- A microscope's head rides on a vertical slide. This part turns the focus pinion's rotation into the slide's 83 mm of travel.
- Datum: the slide's flat back face, at its lower end; heights upward.
- Pinion: stainless steel, 23 teeth, module 0.5, 20 degrees, 14 mm wide. Its axis lies 18.54 mm behind the datum face. The mesh point wanders from 34.5 to 117.5 mm height.
- Slide: takes two M3 screws from its front, at 31.5 and 120 mm height; they reach 4.9 mm past the back face.
- Room: 13 mm to each side of the middle; a fixed wall lies 15 mm behind the datum face.
- Load: 35 N in use. The left-hand knob turns the pinion directly; forced against a stop with an assumed 2,000 N mm, it puts 2,000 / 5.75 = 348 N on the teeth.
- Greased, indoors.
- Yearly need: 2,000.

The pinion is stainless, so the rack is brass, which cuts cleanly and runs well against it in grease. It is sawn from bar and milled, and straight teeth are cut across it.

The pitch line must lie 18.54 - 5.75 = 12.79 mm behind the slide. With the tooth tips, the bar is 13.29 mm thick and clears the wall behind by 1.7 mm. The teeth run from 24 to 127 mm height, about 10 mm past the mesh point at each end of the travel, so the pinion never reaches the last tooth.

The width matches the pinion's 14 mm. At 348 N the tooth root sees about 348 / (14 x 0.5 x 0.3) = 166 MPa, which brass bears. The gaps are 0.05 mm wider than half a pitch, so the teeth do not jam.

Two M3 threads, 6 mm deep, enter from the back of the bar. Their drilled ends stay 4.7 mm short of the tooth roots.

The model, in FreeCAD:

```python
"""Rack. The slide's back face, the datum, lies at y = 9.96, and y grows away from the slide; z is the height above the slide's lower end."""

from math import pi, radians, tan
import FreeCAD as App
import Part
from FreeCAD import Vector

FRONT = Vector(0, -1, 0)
PITCH = {2: 0.4, 2.5: 0.45, 3: 0.5, 4: 0.7, 5: 0.8}
PLAY = 0.04

GUIDE_T = 10
FOCUS_Y = 28.5
FOCUS_Z = 119
SLIDE_Z = 61.5
RACK_M, PINION_TEETH, RACK_W, RACK_Z, RACK_TEETH, RACK_SCREWS = 0.5, 23, 14, 24, 66, (31.5, 120)  # 36.1 mm a turn
RACK_LINE = FOCUS_Y - RACK_M * PINION_TEETH / 2
RACK_START = FOCUS_Z - SLIDE_Z - 21 * pi * RACK_M  # a gap faces the pinion
RACK_GAPS = [RACK_START + k * pi * RACK_M for k in range(RACK_TEETH)]
RACK_END = RACK_GAPS[-1] + 0.5 * pi * RACK_M


def bore(shape, places, out, d, depth, lead=1):
    for p in places:
        shape = shape.cut(Part.makeCylinder(d / 2, depth + lead, p + out * lead, out * -1))
    return shape


def tap(shape, places, out, d, depth, lead=1):
    """A blind tapped hole, drilled three pitches deeper."""
    shape = bore(shape, places, out, d, depth, lead)
    return bore(shape, places, out, d - PITCH[d], depth + 3 * PITCH[d], 0)


def half(h):
    return (pi / 4 + 0.05 + h * tan(radians(20))) * RACK_M


back = GUIDE_T - PLAY
tip = RACK_LINE + RACK_M

profile = [(back, RACK_Z - 0.3), (tip, RACK_Z - 0.3)]
for z in RACK_GAPS:
    profile += [(RACK_LINE + h * RACK_M, z + s * half(h)) for h, s in ((1, -1), (-1.25, -1), (-1.25, 1), (1, 1))]
profile += [(tip, RACK_END), (back, RACK_END)]

points = [Vector(-RACK_W / 2, y, z) for y, z in profile]
rack = Part.Face(Part.makePolygon(points + points[:1])).extrude(Vector(RACK_W, 0, 0))
rack = tap(rack, [Vector(0, back, z) for z in RACK_SCREWS], FRONT, 3, 6)

result = rack
Part.show(result)
```
